- Centre plate of a driven cart wheel. It joins the rim to the hub, and fitters unbolt it to change the wheel.
- All positions start at the hub's flange face; outward is positive.
- Rim: bore 500 mm, width 200, its middle at -25. It is welded on.
- Hub: spigot of 169.8 mm diameter, reaching to +32. Six M20 studs on a 254 circle.
- Eight ribs stand behind, from a radius of 152 out to the rim.
- Up to 72 kN on the wheel, with the bending reversing at every turn, and 3.9 kN m of torque at most.
- Concrete floor, dust and splashes.
- 80 a year.

The wheel load acts in the middle of the rim, 40 mm inside the middle of this plate. At 72 kN that bends it with 2.9 kN m, back and forth each turn. I use 30 mm of S355, which welds well, and let the ribs behind share the bending. Fatigue at the welds remains to be tested.

Plate this thick is flame-cut. The outside is 499.7 mm, which enters the rim with 0.3 mm of play and is then welded, so the cut edge will do.

The middle is different: it centres the wheel. Its bore is milled to 170 mm, 0.2 over the spigot, which carries the load directly at 72,000 / (170 x 30) = 14 MPa. The six stud holes are 22 mm, so they never compete with the spigot for centring.

CAD program (CadQuery, mm):

```python
"""Wheel disc."""

import cadquery as cq

FIT_UP = 0.3  # play of a piece in the hole that it is welded into; the fitter dresses the cut edge until it enters
RIM_D = 530
RIM_T = 15
RIM_BORE = RIM_D - 2 * RIM_T
DISC_T = 30
DISC_D = RIM_BORE - FIT_UP
PILOT_D = 170
STUD_PCD = 254
STUDS = 6
CLEAR = {3: 3.4, 4: 4.5, 5: 5.5, 6: 6.6, 8: 9, 10: 11, 12: 13.5, 16: 17.5, 20: 22, 24: 26}

result = (
    cq.Workplane("XY")
    .circle(DISC_D / 2)
    .circle(PILOT_D / 2)
    .extrude(DISC_T)
    .faces(">Z")
    .workplane(origin=(0, 0, DISC_T))
    .polarArray(STUD_PCD / 2, 0, 360, STUDS)
    .hole(CLEAR[20])
)
```
